Design the mixing tube that carries gas and air from a valve to the pan burner in a grill's side shelf. 20,000 a year.

Datum: the outer face of the air shutter, on the valve's horizontal axis.
- The shutter is a cap of 25.2 mm bore over the tube's start. Its floor is 0.8 mm thick with a 2 mm inside corner. It has a 12 mm air window on each side, 19 mm from the datum, and a 2.9 mm tapping screw from below at 8 mm.
- A funnel of 22.8 mm outside diameter sits inside the tube, 27 to 47 mm from the datum.
- The burner's axis is vertical, 269 mm behind the datum. A flange 1.2 mm thick with a 25.2 mm hole is welded to the tube there, its top 50 mm above the valve's axis.
- The burner's roof is 30 mm above the flange's top.
- Heat reaches about 250 °C at the flange.

The tube meets heat, weather and a weld, so it is 304 stainless, 25 mm across with a 1 mm wall. It is cut, bent once and pierced. It slides into the shutter and flange with 0.1 mm all round, and over the funnel.

The bend decides the shape. The flange's underside is 48.8 mm above the valve's axis. A 45 mm centreline radius ends 3.8 mm below it, so the weld sits on round, straight tube. A 50 mm radius would run into the flange.

The tube starts 3 mm from the datum, clear of the shutter's inside corner. Two 12 mm holes match the air windows, and a 2.3 mm pilot takes the screw.

The upper end stands 24 mm above the flange. That leaves 6 mm under the roof: π × 23 × 6 = 433 mm², about the bore's 415, so the turn does not choke the flow.

The model, in CadQuery:

```python
"""Side tube. The origin is the datum; Z points forward, to the valve, and Y points up."""

import cadquery as cq

WALL = 1
HOB_Y = 21
TUBE_D = 25
TUBE_BEND = 45
MOUTH_Y = -248
COLLAR = 3
WINDOW_AT = 19
WINDOW_D = 12
LOCK_AT = 8
LOCK_PILOT = 2.3
SIDE_PATH = [(0, 0, -COLLAR), (0, 0, MOUTH_Y - HOB_Y), (0, 74, MOUTH_Y - HOB_Y)]


def bent(d, bore, radius, start, corner, end):
    """Sweeps a tube back along -Z from start and up along Y to end, with one bend."""
    path = (
        cq.Workplane("YZ")
        .moveTo(*start[1:])
        .lineTo(corner[1], corner[2] + radius)
        .tangentArcPoint((corner[1] + radius, corner[2]), relative=False)
        .lineTo(*end[1:])
    )
    return cq.Workplane("XY", origin=start).circle(d / 2).circle(bore / 2).sweep(path)


def mouth_holes():
    """Air windows and the hole for the shutter's screw."""
    windows = (
        cq.Workplane("YZ", origin=(0, 0, -WINDOW_AT))
        .circle(WINDOW_D / 2)
        .extrude(TUBE_D / 2 + 1, both=True)
    )
    lock = (
        cq.Workplane("XZ", origin=(0, -TUBE_D / 2, -LOCK_AT))
        .circle(LOCK_PILOT / 2)
        .extrude(4, both=True)
    )
    return windows.union(lock)


result = bent(TUBE_D, TUBE_D - 2 * WALL, TUBE_BEND, *SIDE_PATH).cut(mouth_holes())
```
